- First reduction gear of a small servo: it takes the motor's 20,200 rpm down to about 3,200 and drives the next gear at about 780 rpm.
- Heights are from its underside, which turns on a 3.0 mm plastic boss.
- Below the wheel: the case's fixed deck at -0.2 mm, with a groove round the boss, out to 6.0 mm diameter and down to -0.6 mm.
- Axle: fixed steel pin, 1.10 mm up to 2.9 mm.
- Motor pinion: brass, 9 teeth, module 0.2, 25° pressure angle, tip 2.34 mm, 6.55 mm away, from -0.8 to 1.0 mm.
- Next gear: glass-filled PBT, 53 teeth, module 0.2, tip 10.7 mm, on the motor's axis, from 1.0 to 2.6 mm.
- Another gear rests on top at 2.8 mm.
- Free radius: 6.0 mm.
- At stall the teeth carry 3 N from the motor and 12 N to the next gear.
- Greased, 200,000 a year.

The speeds fix a 57-tooth wheel and a 13-tooth pinion in one piece. Loads are low and speed is high, so unfilled acetal suits: it slides well on steel and runs against brass and PBT, never against itself.

The wheel is 0.8 mm thick, which leaves 0.2 mm below the next gear. The pinion rises to 2.8 mm and carries the gear above. Small pinions have weak roots, so this one has positive profile shift and the wheel negative; the roots are full rounds. Between the 2.3 mm root circle and the 1.15 mm bore, 0.57 mm of rim remains.

The bore has 0.05 mm of play on the pin and is held to ±0.035 mm. Both rows of teeth and the core pin lie in the same mould half, which keeps them concentric. A pin gate feeds the flat underside on a 4.5 mm circle, away from the teeth and outside the boss, so its stub runs free in the groove.

The part in FreeCAD (millimetres):

```python
"""First gear."""

import math
import FreeCAD as App
import Part
from FreeCAD import Vector

SMALL_GAP = 0.1
WHEEL_1 = (0.2, 57, -0.95, 11.56, 10.64)
PINION_2 = (0.2, 13, 0.6, 3.2, 2.3)
PRESSURE_ANGLE = 25
GEAR_1_BORE = 1.15
GEAR_1_FACE = 0.8
GEAR_2_FACE = 1.6
FACE_GAP = 0.2
DECK_TOP_Z = 15.9  # the case's deck under this gear; this and the three GEAR_._Z are heights above the servo's bottom, the part itself starts at z = 0
GEAR_1_Z = DECK_TOP_Z + FACE_GAP
GEAR_2_Z = GEAR_1_Z + GEAR_1_FACE + FACE_GAP
GEAR_3_Z = GEAR_2_Z + GEAR_2_FACE + FACE_GAP
GEAR_1_H = GEAR_3_Z - GEAR_1_Z


def lead_in(shape, d, x, z, way, size):
    """Chamfers the mouth of a bore that runs from z upward (way 1) or downward (way -1)."""
    return shape.cut(Part.makeCone(d / 2 + size, d / 2 - size, 2 * size, Vector(x, 0, z), Vector(0, 0, way)))


def spline(points):
    curve = Part.BSplineCurve()
    curve.interpolate(points)
    return curve.toShape()


def gear_outline(row, tooth_at):
    """An involute spur gear with full-round roots, one tooth pointing to the angle tooth_at."""
    module, teeth, shift, tip_d, root_d = row
    alpha, step = math.radians(PRESSURE_ANGLE), 2 * math.pi / teeth
    tip_r, root_r, base_r = tip_d / 2, root_d / 2, module * teeth / 2 * math.cos(alpha)

    def polar(r, angle):
        return Vector(r * math.cos(angle), r * math.sin(angle), 0)

    def half_tooth(r):
        roll = math.acos(base_r / r)
        return (math.pi / 2 + 2 * shift * math.tan(alpha)) / teeth + math.tan(alpha) - alpha - math.tan(roll) + roll

    def floor(r):
        """The radius down to which the round reaches that is tangent to both flanks of a gap at r."""
        gap = step / 2 - half_tooth(r)
        lean = gap + math.acos(base_r / r)
        return r * (math.cos(gap) - math.sin(gap) * (1 - math.sin(lean)) / math.cos(lean))

    start_r = max(base_r, root_r)
    while floor(start_r) < root_r:
        start_r += module / 1000
    radii = [start_r + (tip_r - start_r) * (k / 4) ** 1.5 for k in range(5)]
    edges = []
    for k in range(teeth):
        middle = math.radians(tooth_at) + k * step
        rising, falling = ([polar(r, middle + side * half_tooth(r)) for r in radii] for side in (-1, 1))
        edges += [spline(rising), Part.LineSegment(rising[-1], falling[-1]).toShape(), spline(falling[::-1]),
                  Part.Arc(falling[0], polar(root_r, middle + step / 2), polar(start_r, middle + step - half_tooth(start_r))).toShape()]
    return Part.Face(Part.Wire(edges))


def wheel_outline(row, toward):
    """The large gear of a mesh, a gap facing its pinion."""
    return gear_outline(row, toward + 180 / row[1])


def pin_bore(shape, d, z0, z1):
    """The running bore of a compound gear, with a lead-in at its foot."""
    shape = shape.cut(Part.makeCylinder(d / 2, z1))
    return lead_in(shape, d, 0, z0, 1, SMALL_GAP)


wheel = wheel_outline(WHEEL_1, 180).extrude(Vector(0, 0, GEAR_1_FACE))
pinion = gear_outline(PINION_2, 180).extrude(Vector(0, 0, GEAR_1_H - GEAR_1_FACE))
gear = wheel.fuse(pinion.translated(Vector(0, 0, GEAR_1_FACE))).removeSplitter()
gear = pin_bore(gear, GEAR_1_BORE, 0, GEAR_1_H)
gear = lead_in(gear, GEAR_1_BORE, 0, GEAR_1_H, -1, SMALL_GAP)

result = gear
Part.show(result)
```
